Eight nozzles rinse a spinning cassette of wafers. They screw from inside a steel bowl into this manifold, which lies along the bowl's outside and feeds them. Radii are from the bowl's axis, depths from the machine's front.

- Bowl: 326 mm outside, with 9 mm holes at depths 54 to 194, every 20 mm. It reaches 82 °C.
- Nozzles: M8, their stems ending at radius 172.9. Each holds a core whose 1.8 mm stem ends at radius 184.1; a wall just beyond must keep it in.
- Seal: soft silicone rings, 15 mm wide and 2 mm thick, to be squeezed by a fifth.
- Supplies: G1/4 check valves on one long side, water at depth 144 and purge nitrogen at 104; at most 2.4 bar.
- Flow: 6.6 L/min with 1.15 bar across the nozzles, shared evenly.
- Media: deionized water, at times hydrogen peroxide.
- Room: depth 17 to 205, but only to 203.8 at the edge on the valves' side, where the tip of a flange screw stands out.
- Yearly need: 200.

Even spray needs a gallery that loses little pressure. The 8.8 mm bore leaves 45 mm² beside a core's stem. Five of the eight nozzles lie in front of the water port; their 69 cm³/s pass at 1.5 m/s, worth 0.011 bar against the nozzles' 1.15 bar.

PVDF keeps the water pure and stands peroxide. The bar is milled, and the gallery gun-drilled from one end. Its 8.8 mm is also the tapping size for the G1/8 plug that closes it. The bar starts 14 mm before the first nozzle, so that the plug's thread ends clear of it.

The gallery's axis is at radius 180, which puts its far wall at 184.4, 0.3 mm beyond the cores' stems.

The underside fits the bowl's 163 mm radius. A channel 22 mm wide leaves 1.6 mm for the gasket along its middle, and a 3 mm foot on each side rests on steel. The squeeze is thus fixed, however hard the nozzles are tightened. It is not even: the channel's floor is flat and the bowl round, so the gap grows to 1.77 mm at the rings' sides. There the squeeze is only 11 %, and at the sides of the bowl's holes 17 %, so the bar as drawn misses the fifth that the rings need. The channel's floor must be milled round like the underside, to a radius of 164.6 mm, which leaves 1.6 mm across the whole ring.

The model, in CadQuery:

```python
"""Rinse manifold. Water and purge nitrogen enter at its side; it stands on the shell either side of the gasket's channel"""

import cadquery as cq

G18 = (9.728, 0.907)
G14 = (13.157, 1.337)
M8 = (8, 1.25)
BOWL_R, BOWL_T = 161, 2
BOWL_OUT = BOWL_R + BOWL_T
NOZZLE_DEPTHS = [54 + 20 * k for k in range(8)]
NOZZLE_STEM = 12
RINSE_BAR, RINSE_W, RINSE_TOP, RINSE_GALLERY, RINSE_PORTS = (40, 203), 28, 192, 180, (144, 104)
RINSE_BORE = 8.8
GASKET_T = 2
GASKET_GAP = 1.6
GASKET_CHANNEL = 22


def drilled(d, depth):
    """A hole from its mouth at the origin up z, ending in the drill's point."""
    return (
        cq.Workplane("XZ")
        .polyline([(0, 0), (d / 2, 0), (d / 2, depth), (0, depth + 0.3 * d)])
        .close()
        .revolve(360, (0, 0), (0, 1))
    )


def core_of(size):
    """The stock drill for a tap."""
    core = size[0] - size[1]
    return round(core, 1) if core < 13 else round(2 * core) / 2


def tapped(size, depth, core_depth=None):
    """Blind thread, drawn at its major diameter; unless told otherwise the drill goes three pitches deeper."""
    thread = cq.Workplane("XY").circle(size[0] / 2).extrude(depth)
    return drilled(core_of(size), core_depth or depth + 3 * size[1]).union(thread)


length = RINSE_BAR[1] - RINSE_BAR[0]
middle = sum(RINSE_BAR) / 2

# A block that sits on the bowl, whose axis is x.
bar = (
    cq.Workplane("XY", origin=(middle, 0, BOWL_OUT - 5))
    .box(length, RINSE_W, RINSE_TOP - BOWL_OUT + 5, centered=(True, True, False))
    .cut(cq.Workplane("YZ", origin=(RINSE_BAR[0], 0, 0)).circle(BOWL_OUT).extrude(length))
)

channel = cq.Workplane("XY", origin=(middle, 0, BOWL_OUT + GASKET_GAP - 2 * GASKET_T)).box(
    length, GASKET_CHANNEL, 2 * GASKET_T, centered=(True, True, False)
)
bar = bar.cut(channel)

gallery_mouth = cq.Workplane("YZ", origin=(RINSE_BAR[0], 0, RINSE_GALLERY))
gallery = drilled(RINSE_BORE, length - 7).val()
bar = bar.cut(gallery_mouth.eachpoint(lambda loc: gallery.moved(loc), True))
bar = bar.cut(gallery_mouth.circle(G18[0] / 2).extrude(9.5))

nozzle = tapped(M8, NOZZLE_STEM).val()
bar = bar.cut(
    cq.Workplane("XY", origin=(0, 0, BOWL_OUT))
    .pushPoints([(x, 0) for x in NOZZLE_DEPTHS])
    .eachpoint(lambda loc: nozzle.moved(loc), True)
)

port = tapped(G14, 9, core_depth=11.5).val()
bar = bar.cut(
    cq.Workplane("XZ", origin=(0, RINSE_W / 2, RINSE_GALLERY))
    .pushPoints([(x, 0) for x in RINSE_PORTS])
    .eachpoint(lambda loc: port.moved(loc), True)
)

result = bar
```
